Under a pool cleaner, just behind its suction slot, something soft must sweep up the dirt that the slot has passed over, without scratching the liner or stopping the robot on a step. It mounts on a flat underside 14 mm above the pool floor, on five spigots 5.8 mm across and 3 mm high, set 50 mm apart in a line across the robot, each with a screw and a 9 mm washer. The slot is 124 mm wide and starts 20 mm ahead of that line. It works in chlorinated water, and 4,000 are needed a year.

A soft comb does this: it drags dirt along, yet each tooth gives way on its own. I mould it in TPE in one piece, with the teeth in one half of the mould and the other half flat.

The base is 220 x 13 mm and 3.5 mm thick, so it reaches well past both ends of the 124 mm slot. Its 6 mm holes pass over the spigots. These are 3 mm high, so the washers squeeze the rubber by half a millimetre and then stop, and the screws cannot crush it.

Eighteen teeth, 10 mm wide at 12 mm pitch, hang from the base and end 1 mm above the floor. They touch dirt that stands higher than this but do not rub on a flat liner; finer dirt passes under them. They are 2.4 mm thick at the root and thin toward the tip by 2 degrees a side, which lets them leave the mould and spreads the bend toward the tip, though it stays sharpest at the root.

The part in CadQuery (millimetres):

```python
"""Inlet brush. A rubber comb under the chassis, behind the inlet.

It is drawn in its place in the robot: x runs forward from the rear axle, y to the left from the middle, z up from the pool floor. The line of spigots lies at x = 232.
"""

import cadquery as cq

CHASSIS_Z = (14, 78)
SPIGOT_HOLE = 6
SWEEPER_X, SWEEPER_SCREWS, SWEEPER_L, SWEEPER_BASE = 232, (-100, -50, 0, 50, 100), 220, 3.5

top = CHASSIS_Z[0]

base = (
    cq.Workplane("XY", origin=(SWEEPER_X + 1.5, 0, top - SWEEPER_BASE))
    .rect(13, SWEEPER_L)
    .extrude(SWEEPER_BASE)
    .edges("|Z")
    .fillet(2)
)

teeth = (
    cq.Workplane("XY", origin=(SWEEPER_X + 6.3, 0, top - 1))
    .rarray(1, 12, 1, 18)
    .rect(2.6, 10)
    .extrude(-(top - 2), taper=2)
)

brush = (
    base.union(teeth)
    .copyWorkplane(cq.Workplane("XY", origin=(SWEEPER_X, 0, top)))
    .pushPoints([(0, y) for y in SWEEPER_SCREWS])
    .hole(SPIGOT_HOLE)
)

result = brush
```
